A lifting table sets two 10 kg plant pots down in round cups, and this part covers everything between and around the cups, so that water and soil stay off the wiring below; two are needed a year. From the table's centre, the cups are at ±188 mm lengthwise, 196 mm across with 190 mm mouths, and their rims stand 35 mm above a floor plate of 250 by 574 mm; M4 threads face outward near both ends of the table, 18 mm above that floor and 52 mm either side of the middle. Round each cup's centre, two guide blocks stand on the cover on lines at 35 and 215 degrees from the crosswise axis, each held by two M4 screws 107 mm out and 9 mm to either side, and a sensor lead in a grommet for a 10 mm hole comes up 136 mm out at 35 degrees; a pot may land on a guide with its full weight.

Wet soil and scraping pots would soon mark paint or soft aluminium, so I use 1 mm stainless 304, laser-cut and folded.

The top rests on the rims of both cups, so a pot that lands on a guide presses close to solid support and thin sheet is enough. The two openings are 191 mm, half a millimetre back from the cup's mouth all round, so no sheet edge stands in the way of a pot as it slides in.

All four sides fold down 37 mm. From the top face to the floor plate is 36 mm, so the skirt laps the plate's edge by 1 mm and water drips off outside. At 254 by 578 mm overall, the cover slips over the plate with 1 mm to spare on every side. The skirts stop short of the corners, so they fold without welding.

Two 4.5 mm holes in each end skirt, 18 mm below the top, hold the cover down. The top stays free of its own screws.

CAD program (OpenSCAD, mm):

```openscad
// Table cover.

$fn = 96;

GROMMET_HOLE = 10;
TABLE_W = 254;
TABLE_L = 578;
TABLE_H = 37;
TABLE_T = 1;
POT_PITCH = 376;
SEAT_H = 35;
SEAT_MOUTH = 190;
POT_Y = [-POT_PITCH / 2, POT_PITCH / 2];
SKIRT_SCREW = 52;
SKIRT_Z = 18;
WEDGE_R = 92;
WEDGE_ANGLE = 35;
WEDGE_SCREW = [15, 9];
WEDGE_PORT = 44;  // a pot sensor's lead comes up through the cover so far behind the guide's face
CLEAR_4 = 4.5;
eps = 0.1;

// A rectangle below y = 0 with its upper corners rounded.
module round_top(w, h, r) {
    hull() {
        for (s = [-1, 1])
            translate([s * (w / 2 - r), -r]) circle(r);
        translate([-w / 2, -h]) square([w, h - r]);
    }
}

// The section of a sheet of thickness t with two skirts, square bends of inside radius r.
module bent(w, h, t, r) {
    difference() {
        round_top(w, h, r + t);
        translate([0, -t]) round_top(w - 2 * t, h, r);
    }
}

// A hole through the top sheet.
module hole(d) {
    translate([0, 0, -TABLE_T - eps])
        cylinder(d = d, h = TABLE_T + 2 * eps);
}

// Its top lies on z = 0.
module table_cover() {
    t = TABLE_T;
    difference() {
        union() {
            rotate([90, 0, 0])
                linear_extrude(TABLE_L - 5 * t, center = true)
                    bent(TABLE_W, TABLE_H, t, t);
            rotate([90, 0, 90])
                linear_extrude(TABLE_W - 5 * t, center = true)
                    bent(TABLE_L, TABLE_H, t, t);
        }
        for (y = POT_Y) translate([0, y, 0]) {
            hole(SEAT_MOUTH + 1, $fn = 192);
            rotate([0, 0, WEDGE_ANGLE])
                translate([WEDGE_R + WEDGE_PORT, 0, 0]) hole(GROMMET_HOLE);
            for (a = [0, 180], s = [-1, 1])
                rotate([0, 0, WEDGE_ANGLE + a])
                    translate([WEDGE_R + WEDGE_SCREW[0], s * WEDGE_SCREW[1], 0])
                        hole(CLEAR_4);
        }
        for (s = [-1, 1])
            translate([s * SKIRT_SCREW, 0, SKIRT_Z - SEAT_H - TABLE_T])
                rotate([90, 0, 0])
                    cylinder(d = CLEAR_4, h = TABLE_L + 2 * eps, center = true);
    }
}

table_cover();
```
